- A satellite antenna has to stand on a drone's front arm stub, with open sky above it.
- Datum: the stub's axis, below the antenna.
- Stub: round, 57 mm across, with a 12 mm hole in its top at the datum for the antenna's lead.
- Antenna: 28 mm across, 44 mm high, 25 g, with a 12 mm spigot 8 mm long underneath and the lead in its middle. Its foot must be at least 70 mm above the axis.
- A rotor's disc begins 22 mm outboard of the datum. Nothing tall may reach it.
- A strap closes round the stub from below. Its two 3.5 mm tapping screws come up 39 mm to each side of the axis, 16 mm outboard of the datum.
- Rain, sun and rotor vibration. 4,000 needed a year.

The lead should stay out of the weather from the antenna to the stub, so the post is a hollow tower right over the stub's hole. It is moulded in one piece with its half of the clamp, in glass-filled nylon.

The tower is 34 mm across near its foot, with walls of about 2.5 mm, and 80 mm high from the stub's axis. One degree of draft narrows it to 32 mm at the top, which leaves 6 mm to the rotor's disc. A 12.2 mm hole in the top takes the spigot, which is glued.

The clamp half is 3 mm thick and follows the stub for about 35 mm. It stops 0.2 mm short of the middle, so that the screws pull it tight. Each ear has a boss 10 mm deep with a 3 mm pilot, in which the tapping screws cut their own thread. Tower, clamp and screw holes all draw in one direction, so the mould has no slides.

The part in CadQuery (millimetres):

```python
"""Antenna post. The origin is on the stub's axis between the two screws, 16 mm outboard of the datum; x runs outboard, z up."""

import cadquery as cq

SLEEVE_R = 28.5
ANTENNA_X = -110
COLLAR_X = -94
SPLIT = 0.2  # each clamp half stops this short of the tube's middle
SHELL = 2.5
POST_TOP = 80
COLLAR_EAR = 39


def level(z, x=0):
    """A horizontal workplane at height z, centred at x."""
    return cq.Workplane("XY", origin=(x, 0, z))


def cradle(x0, x1, r=SLEEVE_R):
    """The wall of a clamp half round a tube along x, with drafted ends."""
    return (
        cq.Workplane("XY")
        .polyline([(x0 - 1, 0), (x0, r), (x1, r), (x1 + 1, 0)])
        .close()
        .revolve(360, (0, 0, 0), (1, 0, 0))
    )


def collar_half(screw_hole):
    screws = [(0, -COLLAR_EAR), (0, COLLAR_EAR)]
    ears = cq.Sketch().rect(20, 2 * COLLAR_EAR + 12).vertices().fillet(5)
    return (
        cradle(-17, 17, SLEEVE_R + 3)
        .union(level(SPLIT).placeSketch(ears).extrude(3 - SPLIT, taper=1))
        .union(level(2).pushPoints(screws).circle(8.5 / 2).extrude(8, taper=1))
        .cut(level(0).pushPoints(screws).circle(screw_hole / 2).extrude(10, taper=0.6))
        .cut(level(SPLIT).rect(100, 200).extrude(-50))
    )


post_x = ANTENNA_X - COLLAR_X

result = (
    collar_half(3)
    .union(level(20, post_x).circle(34 / 2).extrude(POST_TOP - 20, taper=1))
    .cut(level(20, post_x).circle(29 / 2).extrude(POST_TOP - SHELL - 20, taper=1))
    .cut(level(POST_TOP - 5, post_x).circle(12.2 / 2).extrude(5))
    .cut(cq.Workplane("YZ", origin=(-40, 0, 0)).circle(SLEEVE_R).extrude(70))
)
```
